- Holds the rear one of two ball bearings against a shoulder, so that an exoskeleton's forearm cannot move along its elbow axis.
- It sits in a 37 mm bore between the bearings. Datum: front face of the rear bearing's outer ring. The front bearing begins 9.5 mm further on and must stay free to float.
- A spacer, 28 mm outside, turns inside it.
- Two M3 set screws with 90° cone points come in radially, 90° apart round the bore and 5.4 mm from the datum. They are the only access; their tips, drawn with a 0.8 mm flat, stop 17.5 mm from the axis.
- Thrust: 100 N either way.
- Five a year.

The screws can only push inward, and the bearing needs a push along the axis. A 45° cone on the ring turns one into the other: the screws' cone points bear on it and wedge the ring against the outer ring. Without friction, 100 N of thrust asks for only 100 N in the screws together.

Behind the cone the ring is 36.96 mm in diameter for 4 mm of its length. That leaves 0.04 mm of play in the bore, so it slides, yet it is guided although both screws press from one side. In front of the cone the ring has a neck of 33.8 mm. One of 34.6 mm would clear tips with a 0.8 mm flat by 0.2 mm, but that is not enough for real ones. A standard M3 cone point has a flat of 0.3 mm at most, so its tip must come within 17.1 to 17.25 mm of the axis to wedge, and the thicker neck would stop it at 17.3 mm: the ring would stay 0.05 to 0.2 mm loose, and the forearm with it. The 33.8 mm neck lies 0.2 mm deeper than the sharpest tip has to reach, with the cone carried on to meet it, and keeps a wall of 0.9 mm.

The 32 mm bore clears the turning spacer by 2 mm all round. The ring is 9.2 mm long and stops 0.3 mm short of the front bearing, which stays free. It is a plain lathe part in 303 stainless, which machines easily and won't rust in a place that nobody sees.

CAD program (CadQuery, mm):

```python
"""Thrust ring. The datum, the front face of the rear bearing's outer ring, is at z = 18; the front bearing lies toward +z."""

import cadquery as cq


def turned(profile):
    """A solid of revolution about z, from its (r, z) corners."""
    return cq.Workplane("XZ").polyline(profile).close().revolve(360, (0, 0), (0, 1))


class Bearing:
    def __init__(self, bore, outer, width):
        self.bore, self.outer, self.width = bore, outer, width


LEAD_IN = 0.3
OUTPUT_BEARING = Bearing(25, 37, 7)  # 6805, static rating 2.6 kN; two carry the forearm, with 1.1 kN at peak torque and 1.4 kN at 100 N across the wrist
OUTPUT_Z = (11, 27.5)
BETWEEN_BEARINGS = (OUTPUT_Z[0] + OUTPUT_BEARING.width, OUTPUT_Z[1])
THRUST_BORE = 32
THRUST_NECK_R = 16.9  # a sharp cone point wedges at 17.1, and must not land on the neck first
THRUST_CONE = 22


def thrust_profile():
    """It slides in the 37 mm bore, and stops short of the front bearing."""
    seat, start, end = OUTPUT_BEARING.outer / 2, BETWEEN_BEARINGS[0], BETWEEN_BEARINGS[1] - LEAD_IN
    r = seat - 0.02
    outside = [(r - LEAD_IN, start), (r, start + LEAD_IN), (r, THRUST_CONE + seat - r), (THRUST_NECK_R, THRUST_CONE + seat - THRUST_NECK_R), (THRUST_NECK_R, end)]
    return outside, [(THRUST_BORE / 2, end), (THRUST_BORE / 2, start)]


outside, inside = thrust_profile()

result = turned(outside + inside)
```
